When an artificial finger bends at its knuckle, a link inside it pulls the fingertip round at the middle joint, 41 mm further out. With the finger open and the knuckle axle as datum, the link joins a 2.5 mm pin 2.9 mm toward the back and 4.6 mm out to another 2.5 mm pin 4.2 mm toward the palm and 43.3 mm out, and it moves in a gap only 1.8 mm wide. With the finger open it passes on the palm side of a 4 mm bush on the middle joint's axle, and as the finger bends it comes to lie behind a 4.2 mm hub on the knuckle axle. Its pull reaches 480 N when someone forces the finger open; 800 are needed a year, for greased, dry indoor running.

A 1.8 mm gap calls for a flat link. Strip 1.5 mm thick leaves 0.3 mm of side play in all. Stainless spring steel 301 is strong enough at that thickness and needs no plating. The shape is flat, so a laser cuts it without a tool, and only the two eyes are reamed, to 2.55 mm, because their play shows at the fingertip.

The eyes lie 39.3 mm apart and are 4.8 mm across. The metal left beside each hole is 2.25 x 1.5 mm in section, which sees 480 / 3.375 = 142 MPa.

The bar between them is 2.4 mm wide and bows by 0.8 mm toward the back, which leaves 0.3 mm to the bush with the finger open. Nearest to the hub is the eye on the housing's pin, which stays 5.4 - 2.4 - 2.1 = 0.9 mm clear of it at every angle. The bow adds bending to the pull: 480 / 3.6 + 480 x 0.8 / 1.44 = 400 MPa. That is well under what hard 301 strip bears.

CAD program (build123d, mm):

```python
"""Long link. The origin is the centre of the housing pin's eye, not the knuckle axle; x runs to the tip pin's eye, y toward the back and z through the thickness."""

import math
from build123d import *

SEGMENTS = {"Long": 41, "Short": 34}
LINK_PIN, TIP_PIN = (5.4, -32), (4.8, 62)  # radius and angle of the link's pins in housing and tip
LINK_T = 1.5
LINK_W = 2.4
LINK_EYE = 2.4
LINK_BOW = 0.8
LINK_PIN_D = 2.5


def polar(radius, angle):
    """y and z of a point about a joint's axle."""
    return radius * math.sin(math.radians(angle)), radius * math.cos(math.radians(angle))


def link_span(length):
    """From the housing's pin to the tip's pin, with the finger open."""
    return Vector(0, *polar(*TIP_PIN)) + Vector(0, 0, length) - Vector(0, *polar(*LINK_PIN))


length = SEGMENTS["Long"]

eyes = [(0, 0), (link_span(length).length, 0)]
with BuildPart() as part:
    with BuildSketch():
        with BuildLine(mode=Mode.PRIVATE):
            bow = SagittaArc(*eyes, LINK_BOW)
        SlotArc(bow, LINK_W)
        with Locations(*eyes):
            Circle(LINK_EYE)
            Circle((LINK_PIN_D + 0.05) / 2, mode=Mode.SUBTRACT)
    extrude(amount=LINK_T)

result = part.part
```
